- Body of a 1.2 N m brushless motor: it holds the stator and joins the front and rear end bells. 300 a year.
- Lengths run from its front end face. The bells' faces stand 134.5 mm apart. Their round spigots are 4 mm long: 81.95 mm across in front, 79.95 mm behind.
- Four 4 mm tie rods, 50.8 mm from the axis, clamp the bells together outside it.
- The steel stator is 81.8 mm across. It enters from the front and is bonded in from 23.4 to 93.4 mm.
- Before clamping, the fitter turns stator and shell together to trim the motor's timing.
- A cable gland, M16 x 1.5 with a 19 mm hexagon, sits at 114.4 mm. An M3 earth screw sits opposite, at 116.4 mm.
- A hard shaft stop may twist it with 56 N m, an estimate.
- Dry surroundings inside a shroud; winding up to 130 °C.

The stator has to sit at a known depth, and the shell must still turn between the bells. So both ends are plain round bores with no key.

I bore it from 3 inch steel pipe, which gives the 88.9 mm outside. The front is bored to 82 mm for 93.4 mm, leaving 0.1 mm round the stator for adhesive. The step down to 80 mm is the stator's stop.

The smaller rear bore also leaves metal for the gland. Its spot face lies 43.25 mm from the axis, so the thread has 3.25 mm of wall, about two pitches. With 82 mm right through it would have 2.25 mm. 

Strength doesn't set the wall: 56 N m on the thinner front section gives 56,000 / 38,100 = 1.5 MPa of shear. Aluminium would grow 0.09 mm more than the stator per 100 K and pull at the bond.

The outside is painted against rust, with the seats masked.

CAD program (build123d, mm):

```python
"""Shell."""

import math
from build123d import *

EDGE = 0.5  # usual chamfer
GASKET_T = 3
SEAT_DEPTH = 2.4
FLANGE_H = 26
BELL_T = 10
SHELL_BORE = 80
SHELL_D, SHELL_L = 88.9, 134.5  # 3 inch pipe
GLAND_Z = 151
EARTH_Z = 153
GLAND_SEAT, GLAND_SPOT = SHELL_D / 2 - 1.2, 23  # spot face
STACK_D = 82
STACK_L = 70
STACK_Z = 60
FACE_Z = GASKET_T - SEAT_DEPTH
BELL_Z = FACE_Z + FLANGE_H
SHELL_Z = BELL_Z + BELL_T


def radial(r, angle, *z):
    return (r * math.cos(math.radians(angle)), r * math.sin(math.radians(angle)), *z)


UP = (Align.CENTER, Align.CENTER, Align.MIN)


def boss(d, low, high, mode=Mode.ADD):
    with Locations((0, 0, low)):
        Cylinder(d / 2, high - low, align=UP, mode=mode)


def bore(d, low, high):
    boss(d, low, high, Mode.SUBTRACT)


def rims(piece, *places):
    """The round edges at these (diameter, height)."""
    return [e for e in piece.edges().filter_by(GeomType.CIRCLE) for d, z in places
            if abs(2 * e.radius - d) < 1e-4 and (e.arc_center - Vector(0, 0, z)).length < 1e-4]


def side(r, angle, z):
    """Plane on a round wall: x along the wall, y up, z outward."""
    return Plane(radial(r, angle, z), x_dir=radial(1, angle + 90, 0), z_dir=radial(1, angle, 0))


step = STACK_Z + STACK_L - SHELL_Z  # locates the stack
with BuildPart() as shell:
    boss(SHELL_D, 0, SHELL_L)
    Hole(SHELL_BORE / 2)
    bore(STACK_D, 0, step)
    chamfer(rims(shell, (STACK_D, 0), (SHELL_BORE, SHELL_L)), EDGE)
    for angle, z, thread in (0, GLAND_Z, 16), (180, EARTH_Z, 3):
        with Locations(side(SHELL_D / 2, angle, z - SHELL_Z)):
            Hole(thread / 2, 10)
    with Locations(side(GLAND_SEAT, 0, GLAND_Z - SHELL_Z)):
        bore(GLAND_SPOT, 0, 2)

result = shell.part
```
